Two straps hold down the battery of a tracked robot that climbs 30 degrees and drives over rubble.

- Battery: 400 mm wide, 280 long, 200 high, 27 kg, standing on a flat tray. The tray's lips hold it lengthwise; the straps must hold it down and sideways.
- M8 studs stand up from the tray 217 mm to each side of the middle, at 83 mm before and behind the battery's centre. Their flange nuts are 18 mm across.
- A rubber pad on top of the battery, 380 mm long across it and centred, is 2.5 mm thick when squeezed.
- Plugs on top take up the 25 mm before and behind the centre.
- Everything comes out upward through an opening 472 mm wide.
- Reckon with 3 g upward. Dry, inside a closed hull. 120 a year.

Upward, 3 g on 27 kg is 800 N, or 200 N in each of four legs. That is little, so a strip of 2 mm S235, 30 mm wide, is enough. The upper corners are its weak place: the thin top bows up off the middle of the pad, so the battery pushes near the pad's ends, 12 mm inside the middle of each leg, which gives about 120 MPa, half the yield of S235. At the foot the leg pulls 6 mm from the nut's edge, which gives 60 MPa.

The strip is laser-cut and folded to a hat, the feet first. Its legs pass the battery with 1 mm on each side and so hold it sideways too. The underside is 202.5 mm above the tray, so tightening the nuts squeezes the pad to its set thickness and stops there.

The feet end 229 mm from the middle, which leaves 7 mm a side in the opening. Their holes are 10 mm for the M8 studs, since a folded hat won't match them exactly. At 30 mm wide, the straps stay well clear of the plugs. Zinc plating is enough inside the hull.

CAD program (CadQuery, mm):

```python
"""Battery strap."""

import cadquery as cq

BATTERY = (400, 280, 200)
TRAY_T = 2
STRAP_W = 30
STUD_X = 217
STUD_HOLE = 10
STRAP_END = 229
PAD_SET = 2.5

STRAP_HALF, STRAP_H = BATTERY[0] / 2 + 1, BATTERY[2] + PAD_SET
STRAP_LINE = [(-STRAP_END, 0), (-STRAP_HALF, 0), (-STRAP_HALF, STRAP_H), (STRAP_HALF, STRAP_H), (STRAP_HALF, 0), (STRAP_END, 0)]
STRAP_TOP = [
    (STRAP_END, TRAY_T),
    (STRAP_HALF + TRAY_T, TRAY_T),
    (STRAP_HALF + TRAY_T, STRAP_H + TRAY_T),
    (-STRAP_HALF - TRAY_T, STRAP_H + TRAY_T),
    (-STRAP_HALF - TRAY_T, TRAY_T),
    (-STRAP_END, TRAY_T),
]


def at_bend(edge):
    return abs(edge.Center().x) < STRAP_END - 1


strap = cq.Workplane("XZ").polyline(STRAP_LINE + STRAP_TOP).close().extrude(STRAP_W / 2, both=True)

# inside of the bends, then outside
strap = strap.edges("|Y exc (<Z or >Z)").filter(at_bend).fillet(TRAY_T)
strap = strap.edges("|Y and (<Z or >Z)").filter(at_bend).fillet(2 * TRAY_T)

result = (
    strap.copyWorkplane(cq.Workplane("XY", origin=(0, 0, TRAY_T)))
    .pushPoints([(-STUD_X, 0), (STUD_X, 0)])
    .hole(STUD_HOLE)
)
```
